A loading ramp swings on a hinge at its upper end, and one of these on each side links it to the hinge. 40 are needed a year.

Datum: the hinge axis; first figure up the ramp, second square to the ramp.
- The part lies flat on the ramp's side plate. Three M10 fixings sit at (−58.6, 10.7), (−70.6, −27.3) and (−96.6, −57.3).
- An M12 bolt on the hinge axis clamps a sleeve against its outer face. The sleeve turns in a bush that lies 17 to 27 mm outboard of the side plate.
- The ramp's actuator loads each hinge with up to 5 kN.
- A round motor, 80 mm across, is centred at (−158.6, −89.3) and can be shifted 7 mm up the ramp. Keep clear of it.
- Outdoors, with mud and juice.

In its own plane the plate is hardly stressed. What counts is that the hinge sits outboard of it: 5 kN acts 18 mm from the plate's middle and bends it sideways with 90 Nm. Across the hinge hole about 41 mm of metal is left.

At 8 mm thickness that section has 437 mm³ and sees 206 MPa, which suits S355. At 6 mm, with its middle 19 mm from the load, it would see about 386 MPa and yield.

The outline is a broad curved plate round the hinge hole and the three fixings. Its lower end is cut off at a slant, so that it clears the motor by 8.4 mm even when that is shifted. The holes are 12.5 mm for the hinge bolt and 10.5 mm for the fixings. All of it is one laser cut without a fold, so the same blank serves left and right. It is zinc plated, as thick paint under a clamped sleeve would creep and loosen the bolt.

The model, in CadQuery:

```python
"""Hanger arm. The origin is the axis of the unshifted motor, x points up the ramp and y square to it; the hinge axis lies at (158.6, 89.3)."""

import cadquery as cq

RAMP_ANGLE = 38
SHAFT_Y = -195
SHAFT_Z = 832
RAMP = cq.Location((0, SHAFT_Y, SHAFT_Z), (RAMP_ANGLE, 0, 0))
HINGE = (-125, 1000)
HANGER_T = 8
HANGER_BOLTS = [(100, 100), (88, 62), (62, 32)]


def outline(*corners):
    """A plate through corners (x, y, radius), rounded at each of them."""
    plate = cq.Workplane("XY").polyline([corner[:2] for corner in corners]).close().extrude(HANGER_T)
    for x, y, radius in corners:
        plate = plate.edges(cq.selectors.NearestToPointSelector((x, y, HANGER_T / 2))).fillet(radius)
    return plate


HINGE_ON_RAMP = (RAMP.inverse * cq.Location((0, *HINGE))).toTuple()[0][1:]


def make_hanger_arm():
    (y0, z0), (y3, z3), (y1, z1), (y2, z2) = HINGE_ON_RAMP, *HANGER_BOLTS
    return (
        outline(
            (y0 + 34, z0 - 10, 20),
            (y0 + 16, z0 + 34, 20),
            (y3 - 12, z3 + 16, 14),
            (y1 - 14, z1 + 8, 30),
            (y2 - 22, z2 + 2, 12),
            (y2 + 2, z2 - 22, 12),
            (y1 + 16, z1 - 14, 40),
        )
        .faces(">Z")
        .workplane(origin=(0, 0, HANGER_T))
        .pushPoints([HINGE_ON_RAMP])
        .hole(12.5)
        .pushPoints(HANGER_BOLTS)
        .hole(10.5)
    )


result = make_hanger_arm()
```
